- Twelve of these stand in a stack in each breaker pole, to split and cool the arc when a fault is broken.
- Datum: middle of the plate's seat; x points away from the contacts.
- Two fibre cheeks, 0.8 mm thick, hold the plate at its sides. Their inner faces are 13.2 mm apart. Each has slots 4.96 mm long and 0.8 mm high, at 1.6 mm pitch, centred on the datum. The plates must stay in the cheeks while the stack is handled.
- The arc arrives from −x, near the middle of the width.
- A housing post begins at x = 5.3.
- Conductors above and below the stack are 20.2 mm apart.
- The arc voltage must reach the mains peak, 325 V. Each gap gives 25 to 30 V.
- Hot gas must pass between the plates.
- 720,000 a year.

Voltage comes from the number of gaps. Thirteen gaps give 13 × 25 = 325 V at worst, just the mains peak, so none can be spared. Twelve plates of 0.8 mm take 9.6 of the 20.2 mm and leave gaps of about 0.8 mm for arc and gas.

The plate is steel because a magnetic plate draws the arc in. A V-shaped notch faces the contacts, 7.0 mm wide at the mouth and about 4.9 mm deep. Steel on both sides of the arc bends its field and pulls it toward the notch's root. That root has a 0.8 mm radius, which spares the punch a sharp point. Behind it, 6.3 mm of full plate takes up heat.

A tab on each side, 5.0 mm long, presses into its 4.96 mm slot and ends flush with the cheek's outer face. The stack then holds together without glue.

At 720,000 a year, a flat blank from one die stroke is the cheapest form. Nickel plating protects it from rust.

The model, in CadQuery:

```python
"""Arc plate."""

import cadquery as cq

PLATE_THICK = 0.8
PLATE_HALF = 6.6
CHEEK_THICK = 0.8

side = [(-6.2, 3.2), (-6.2, PLATE_HALF), (-2.5, PLATE_HALF), (-2.5, PLATE_HALF + CHEEK_THICK),
        (2.5, PLATE_HALF + CHEEK_THICK), (2.5, PLATE_HALF), (5, PLATE_HALF)]
across_y = [(x, -y) for x, y in reversed(side)]

result = (
    cq.Workplane("XY")
    .polyline([(-0.5, 0), *side, *across_y])
    .close()
    .extrude(PLATE_THICK / 2, both=True)
    .edges(cq.selectors.NearestToPointSelector((-0.5, 0, 0)))
    .fillet(0.8)
    .edges("|Z")
    .edges("<X or >X")
    .fillet(0.5)
)
```
